Six 302 nm tubes light a gel window from below. Design the part that holds their lamp holders and turns their downward light up to the window, which is 210 mm square.

Origin: below the window's centre, on the tops of four standoffs.

- Standoffs: M3 threads at x ±70, y ±115.
- Tubes: 16 mm across, along y, at x ±17.5, ±52.5 and ±87.5, with axes at height 20.
- Twelve holders at those x, y ±149.2. Each has an 18 x 9 body and a snap foot 12 x 6 made for 1.2 mm sheet.
- A thermal cut-out, opening at 60 °C, hangs below on an M4 stud at x 70, y 0. It must feel the lamps' heat.

Room: y ±160, and up to height 38. At the front right corner a switch begins at x 114 and reaches up to height 12. Tubes and holders weigh 0.22 kg and are twisted in by hand. Make 300 a year.

Aluminium suits both tasks: it reflects 302 nm well, where paint would absorb most of it, and it carries the lamps' heat to the cut-out. I took 5052-H32, which bends at an inside radius of one thickness, laser-cut and folded. The sheet is 1.2 mm, as the holders' snap feet need.

The floor is about 208 wide, close to the window's 210. A wing 28 long rises at 75 degrees along each side and sends sideways light up. The wings' tops are 224 apart outside, which keeps them clear of the switch. They end at height 28, level with the tubes' tops.

The length of 314 fits the room and leaves 4.7 mm of sheet beyond the holders' slots. These are 12.2 x 6.2, a play of 0.1 a side. The standoff screws have 3.4 mm holes and the cut-out's stud 4.5.

The model, in CadQuery:

```python
"""Reflector. Here y = 0 lies 162 mm in front of the window's centre, so the part's middle is at y = 162."""

from math import cos, radians, sin, tan
import cadquery as cq

T = 1.2
H = T / 2
M3_CLEAR = 3.4
M4_CLEAR = 4.5
DRAWER_L = 324
TUBE_L = 288
TUBES = [(i - 2.5) * 35 for i in range(6)]
SOCKET_T, SOCKET_FOOT = 9, (12, 6)
SOCKET_Y = TUBE_L / 2 + 0.7 + SOCKET_T / 2
REFLECTOR_X = 104
REFLECTOR_L = 314
WING = 28
WING_ANGLE = 75
REFLECTOR_SCREWS = [(s * 70, DRAWER_L / 2 + y) for s in (-1, 1) for y in (-115, 115)]
CUT_OUT = (70, DRAWER_L / 2)

# Half of the bent sheet's section, from the bottom corner round to the top one
a = radians(WING_ANGLE)
x, z = REFLECTOR_X + WING * cos(a), H + WING * sin(a)
miter = H * tan(a / 2)
right = [
    (REFLECTOR_X + miter, 0),
    (x + H * sin(a), z - H * cos(a)),
    (x - H * sin(a), z + H * cos(a)),
    (REFLECTOR_X - miter, T),
]
left = [(-px, pz) for px, pz in reversed(right)]

sockets = [(tx, DRAWER_L / 2 + s * SOCKET_Y) for tx in TUBES for s in (-1, 1)]

result = (
    cq.Workplane("XZ", origin=(0, DRAWER_L / 2, 0))
    .polyline(right + left)
    .close()
    .extrude(REFLECTOR_L / 2, both=True)
    # inside of the bends, then outside
    .edges("|Y")
    .edges(">>Z[1]")
    .fillet(T)
    .edges("|Y")
    .edges("<Z")
    .fillet(2 * T)
    .cut(
        cq.Workplane("XY")
        .pushPoints(sockets)
        .rect(SOCKET_FOOT[0] + 0.2, SOCKET_FOOT[1] + 0.2)
        .extrude(T)
    )
    .cut(cq.Workplane("XY").pushPoints(REFLECTOR_SCREWS).circle(M3_CLEAR / 2).extrude(T))
    .cut(cq.Workplane("XY").pushPoints([CUT_OUT]).circle(M4_CLEAR / 2).extrude(T))
)
```
